Each of a drone's six arms plugs into a socket in a soft nylon body. This part ties the socket sideways to a metal ring inside the body.

Radii are from the body's centre, heights from the arm's axis:
- The ring covers radii 104 to 122. Its underside is at −10, and the part joins it from beneath. Ring screws sit at radius 113, 30° to each side of the arm.
- The socket's sleeve, 42 mm bore, lies in a 45 mm hole. The hole starts at the body's inside wall, at radius 166, where its edge is rounded by 11.5 mm. Slots 1.5 mm wide, centred at −10.6, run from the sleeve's inner end at radius 187 out to 202.
- An upright 1.2 mm rib stands on the arm's centre plane. It crosses this level from radius 129 to 174, and has a tab 6 mm long at radius 113.
- Leads up to 3.5 mm thick pass 6 mm to each side of the rib.

A motor at radius 500 may push 10 N sideways. 900 a year.

Side load at the motor becomes a couple across the socket, so the part should grip the socket as wide as the hole allows and spread out towards the ring. Flat 5052 sheet does this in its own plane. At 1.2 mm it leaves 0.15 mm of adhesive on each face in the 1.5 mm slots. It is laser-cut, tumbled so that its edges don't chafe the leads, and anodised for bonding.

The outer end is a fork 38.7 mm wide, which just fits the 45 mm hole at that height. The 22 mm gap between its prongs passes the rib and the leads, and runs in to radius 128.5, clear of the rib's root. The foot is 100 mm wide and starts at radius 106, for a long bond under the ring; its edge stays 6.5 mm from the ring screws' centres. An 8 × 1.5 mm slot at radius 113 drops over the rib's tab and locates the part while the glue sets. There are also two 14 mm holes.

The model, in build123d:

```python
"""Arm brace. Takes an arm's side load into the support ring, under which its foot is bonded; its fork passes the rib and the leads, and lies in the socket's slots.
x runs out along the arm from the body's centre; z = 0 is the part's underside, 11.2 below the arm's axis."""

import math
from build123d import *

CUT = Mode.SUBTRACT
BOND = 0.15
ARM_Z = 464
BODY_R, WALL = 169, 2.5
BELLY_H = 61
STUB_BORE = 45
BELLY_Z = ARM_Z - BELLY_H
FLOOR_Z = BELLY_Z + WALL
PLATE_T = 2
LOWER_POST, UPPER_POST, DECK_POST = 10, 14, 22
BOARD_T = 2
BOARD_Z = FLOOR_Z + LOWER_POST
BOARD_TOP = BOARD_Z + BOARD_T
SHELF_Z = BOARD_TOP + UPPER_POST
SHELF_TOP = SHELF_Z + PLATE_T
DECK_Z = SHELF_TOP + DECK_POST
FRAME_T = 1.2
RING_T = 1.5
RING_R = 113
RING_Z = DECK_Z - RING_T
BRACE_Z = RING_Z - FRAME_T
RIB_WALL_R = 132
RIB_ROOT = 3
TAB_L = 6
BRACE_IN, BRACE_FOOT, BRACE_SHOULDER, BRACE_FORK = 106, (108, 50), (163, 24), 22
MOUTH_R = 247
SOCKET_L = 60
RIB_SLOT_L = 15
TONGUE_R = MOUTH_R - SOCKET_L + RIB_SLOT_L - BOND

tongue = math.sqrt((STUB_BORE / 2) ** 2 - (ARM_Z - BRACE_Z) ** 2) - BOND
with BuildPart() as brace:
    with BuildSketch() as outline:
        Polygon((0, 0), (TONGUE_R, 0), (TONGUE_R, tongue), (BODY_R - 1, tongue), BRACE_SHOULDER, BRACE_FOOT, (0, BRACE_FOOT[1]), align=None)
        fillet(outline.vertices().filter_by(lambda v: 0 < v.X < BODY_R), 5)
        chamfer(outline.vertices().sort_by_distance((TONGUE_R, tongue, 0))[0], 0.5)
        with Locations((132, 22)):
            Circle(7, mode=CUT)
        mirror(about=Plane.XZ)
        Circle(BRACE_IN, mode=CUT)
        fillet(outline.vertices().group_by(Axis.X)[0], 2)
        with Locations((TONGUE_R, 0)):
            SlotOverall(2 * (TONGUE_R - RIB_WALL_R + RIB_ROOT + 0.5), BRACE_FORK, mode=CUT)
        with Locations((RING_R, 0)):
            SlotOverall(TAB_L + 2, FRAME_T + 2 * BOND, mode=CUT)
    extrude(amount=FRAME_T)

result = brace.part
```
